Between two ground steel faces that close metal to metal, lubricant at up to 300 bar must pass from one 2 mm port to another without leaking out. The ports lie 12 mm apart on the long centre line of a recess with round ends, 17 mm long, 5 mm wide and 0.75 mm deep; one opens in the recess floor and the other in the flat face opposite. The seal for this recess works in mineral oil and grease from −20 to 80 °C, is renewed whenever the faces are parted, and is needed 36,000 times a year.

The seal has to run round both ports and leave the middle free, because the lubricant travels inside it. An endless round cord of 1 mm follows a centre line 16 mm long and 4 mm wide. Its outside then touches the recess wall all round, and the wall supports it against the pressure. The opening inside is 3 mm wide, which leaves 0.5 mm beside each port.

In a recess 0.75 mm deep the cord is squeezed by 25%. The steel faces meet, so tightening cannot squeeze it further.

Nitrile suits mineral oil and this temperature range at low cost. The seal is compression moulded to its oval shape. The mould parts at the cord's middle plane, which keeps flash off the upper and lower lines that seal.

The model, in FreeCAD:

```python
"""Oval seal."""

import FreeCAD as App
import Part
from FreeCAD import Vector

CONTROL_Y, CHAMBER_Y = 5.5, 17.5  # places of the two ports along the recess; only the distance between them counts here
CORD = 1
RECESS_D = 5

length = CHAMBER_Y - CONTROL_Y
bend_radius = (RECESS_D - CORD) / 2

circle = Part.Circle(Vector(length / 2, -bend_radius, 0), Vector(1, 0, 0), CORD / 2)
section = Part.Face(Part.Wire(circle.toShape()))

# one straight and one bend make half of the ring
straight = section.extrude(Vector(-length, 0, 0))
bend = section.revolve(Vector(length / 2, 0, 0), Vector(0, 0, 1), 180)
other_half = [s.rotated(Vector(0, 0, 0), Vector(0, 0, 1), 180) for s in (straight, bend)]

result = straight.multiFuse([bend] + other_half)
Part.show(result)
```
